Please design the rotating can of a drone's outrunner motor. It holds the magnets, drives the propeller and turns at up to 6,300 rpm with 3 N m and 118 N of lift. Measure from the upper bearing's top face, Z = 0, on the rotor's axis.

The magnet ring is 67 mm outside and 18 high, its top edge at Z = 0, and is bonded in. The steel shaft is 10.04 mm where it is pressed into the bell. The bell must also bear on the bearing's inner ring, 13.8 mm across, without touching the outer one, which starts at 14.2. The propeller hub sits at Z = 7 on four M3 screws, on an 11 mm radius at 45 degrees. The shaft's head, 14 mm across and 2 high, rests on the bell's top and centres the hub.

The fixed windings rise to Z = 2.5 between radii 19 and 29. The motor's mount lies at Z = -23. Cooling air has to get through. Keep within 72 mm diameter. We build 1,200 a year.

Magnets, shaft and propeller must share one axis, so the bell is turned from 6061-T6 bar and anodised.

The skirt is 69.4 mm outside with a 67.04 bore, which leaves a 1.2 mm wall and a thin bond line round the magnet ring. A shoulder at Z = 0 sets the ring's height. The skirt ends at Z = -20, so air enters through a 3 mm gap above the mount. It leaves through twelve 3 mm vents just under the roof.

The roof is only 2 mm thick outside the boss. Its underside lies at Z = 5, 2.5 above the windings. In the middle a 29 mm boss gives the four screws 5.5 mm of thread; at 3 N m each carries 3 / (4 x 0.011) = 68 N sideways.

Under the boss a 13 mm seat stands 1.5 mm proud. It touches the inner ring and stays clear of the outer one. The shaft is pressed into 7 mm of bore.

CAD program (FreeCAD, mm):

```python
"""Motor bell, upright; the upper bearing's top face, Z = 0 in the brief, lies at z = 41 here."""

import math
import FreeCAD as App
import Part
from FreeCAD import Vector

BEARING_BORE = 10
BELL_D, BELL_Z, BELL_TOP, BELL_ROOF, YOKE_D, YOKE_Z, YOKE_H = 69.4, 21, 48, 2, 67, 23, 18
BELL_BOSS, BELL_SEAT, BELL_STEP = 29, 13, 1.5  # under the roof: the boss for the screws, and its seat on the inner ring
VENTS, VENT_D, VENT_Z = 12, 3, 44
HUB_SCREW_R = 11


def polar(r, angle):
    return r * math.cos(math.radians(angle)), r * math.sin(math.radians(angle))


HUB_SCREWS = [polar(HUB_SCREW_R, 45 + 90 * k) for k in range(4)]


def rod(d, start, end):
    """A round bar from one point to another."""
    way = end - start
    return Part.makeCylinder(d / 2, way.Length, start, way)


def turned(points):
    """Revolves (radius, z) points about Z."""
    corners = [Vector(r, 0, z) for r, z in points]
    face = Part.Face(Part.makePolygon(corners + corners[:1]))
    return face.revolve(Vector(0, 0, 0), Vector(0, 0, 1), 360)


def bell_profile():
    """The outside from the rim up, and the inside from the rim to the yoke's shoulder."""
    radius, seat = BELL_D / 2, YOKE_D / 2 + 0.02
    outside = [(radius, BELL_Z), (radius, BELL_TOP - 1.2), (radius - 1.2, BELL_TOP)]
    inside = [(seat + 0.4, BELL_Z), (seat, BELL_Z + 0.4), (seat, YOKE_Z + YOKE_H)]
    return outside, inside


outside, inside = bell_profile()
foot, roof, wall = YOKE_Z + YOKE_H, BELL_TOP - BELL_ROOF, YOKE_D / 2 - 1
bell = turned(outside + [(BEARING_BORE / 2 + 0.4, BELL_TOP), (BEARING_BORE / 2, BELL_TOP - 0.4), (BEARING_BORE / 2, foot)] + inside[::-1])
bell = bell.cut(turned([(BELL_SEAT / 2, foot), (BELL_SEAT / 2, foot + BELL_STEP), (BELL_BOSS / 2, foot + BELL_STEP), (BELL_BOSS / 2, roof), (wall, roof), (wall, foot)]))

holes = [rod(3, Vector(x, y, BELL_Z), Vector(x, y, BELL_TOP)) for x, y in HUB_SCREWS]
for k in range(VENTS):
    angle = 360 * k / VENTS
    holes.append(rod(VENT_D, Vector(*polar(BELL_D / 2 - 4, angle), VENT_Z), Vector(*polar(BELL_D / 2 + 1, angle), VENT_Z)))
bell = bell.cut(holes)

result = bell
Part.show(result)
```
